A small lamp marks each rotor at dusk. It needs a housing that holds it, and keeps rain off its back and its wiring.

The lamp sits on top of a flat plate beside the motor. On three of the aircraft's six arms the whole unit is mounted upside down, and the lamp hangs under the plate; heights are given here as on an upright one. Measured from the rotor's axis toward the aircraft's body, the lamp's lens starts at 112 mm and faces the body. Its axis is 12.5 mm above the plate. Behind the 24 mm lens is a neck 16 mm in diameter and about 3.5 mm long, then a body 20 mm square and 6 mm deep, which stands on the plate. The rubber-covered lead goes down through a window in the plate, 8 mm wide, which runs from 92 to 44 mm. On an upside-down unit this window also drains rain.

The plate has M3 threads at 88 mm, 25 mm to each side, and is 65 mm wide. The motor's turning drum has a radius of 60 mm. Blades sweep overhead, so stay below 40 mm. The only loads are propeller wash, vibration and rain. 1,200 a year.

Nothing here is heavily loaded, so the hood is a thin shell that also holds the lamp and saves a bracket. It is moulded in PA6-GF30 with 2 mm walls.

It measures 44 × 36 mm and is 26 mm high. It ends 68 mm from the rotor's axis, 8 mm clear of the drum.

A notch in the front wall drops over the lamp's neck. It is 16.2 mm wide with a round top, and lens and body trap the wall between them. The notch opens at the rim, so the mould needs no side slide. It widens slightly downward, which guides the hood over the neck.

The walls taper 3° for release, and the top edge is rounded by 6 mm so that rain runs off. Two flat ears, 2.5 mm thick, carry the M3 screws outside the shell and stay within the plate's width. The open underside lets the lead straight into the window. Between hood and drum the window lies open for 8 mm; there the lead's rubber cover takes the rain.

On the three upside-down arms, a closed hood would be a cup without a drain. Its roof lies 24 mm from the plate inside and the notch ends at 20.6 mm, so 3.4 mm of water could stand under the lamp. These hoods therefore have a 6 mm drain hole through the roof, on the centreline, 100 mm from the rotor's axis; in a 4 mm hole, surface tension could hold the water back. The upright ones stay closed, since there the hole would let rain in on the lamp's back and its wiring. One mould serves both: half of the hoods are drilled after moulding. The program builds the drilled hood, and with `DRAINED = False` the closed one.

The part in CadQuery (millimetres):

```python
"""Lamp hood."""

import cadquery as cq

CLEAR = {3: 3.4, 4: 4.5, 5: 5.5, 6: 6.6}
CLAMP_FROM = -112
CLAMP_L = 48
CLAMP_X = CLAMP_FROM + CLAMP_L / 2
HOOD_SIZE, HOOD_WALL, HOOD_EAR_Y = (44, 36, 26), 2, 25
LAMP_NECK = 16
LAMP_Z = 12.5
DRAINED = True  # the hood of an upside-down arm; False leaves the roof closed, for an upright one
DRAIN_X, DRAIN_D = -100, 6

HOOD_SCREWS = [(CLAMP_X, side * HOOD_EAR_Y) for side in (-1, 1)]


def hood_body(inset):
    length, width, height = HOOD_SIZE
    outline = cq.Sketch().rect(length - 2 * inset, width - 2 * inset).vertices().fillet(9 - inset)
    return (
        cq.Workplane("XY", origin=(CLAMP_FROM + length / 2, 0, 0))
        .placeSketch(outline)
        .extrude(height - inset, taper=3)
        .faces(">Z")
        .edges()
        .fillet(6 - inset)
    )


def hood_skin():
    ears = (
        cq.Workplane("XY", origin=(CLAMP_X, 0, 0))
        .slot2D(2 * HOOD_EAR_Y + 10, 10, 90)
        .extrude(2.5, taper=3)
    )
    return hood_body(0).union(ears)


neck = LAMP_NECK / 2 + 0.1
top = LAMP_Z + neck
neck_outline = (
    cq.Sketch()
    .polygon([(-neck - 0.6, 0), (neck + 0.6, 0), (neck, top), (-neck, top), (-neck - 0.6, 0)])
    .vertices(">Y")
    .fillet(neck - 0.5)
)
neck_opening = cq.Workplane("YZ", origin=(CLAMP_FROM - 1, 0, 0)).placeSketch(neck_outline).extrude(7)
screw_holes = cq.Workplane("XY").pushPoints(HOOD_SCREWS).circle(CLEAR[3] / 2).extrude(HOOD_SIZE[2], both=True)

result = hood_skin().cut(hood_body(HOOD_WALL)).cut(neck_opening).cut(screw_holes)
if DRAINED:
    drain = cq.Workplane("XY").center(DRAIN_X, 0).circle(DRAIN_D / 2).extrude(HOOD_SIZE[2] + 1)
    result = result.cut(drain)
```
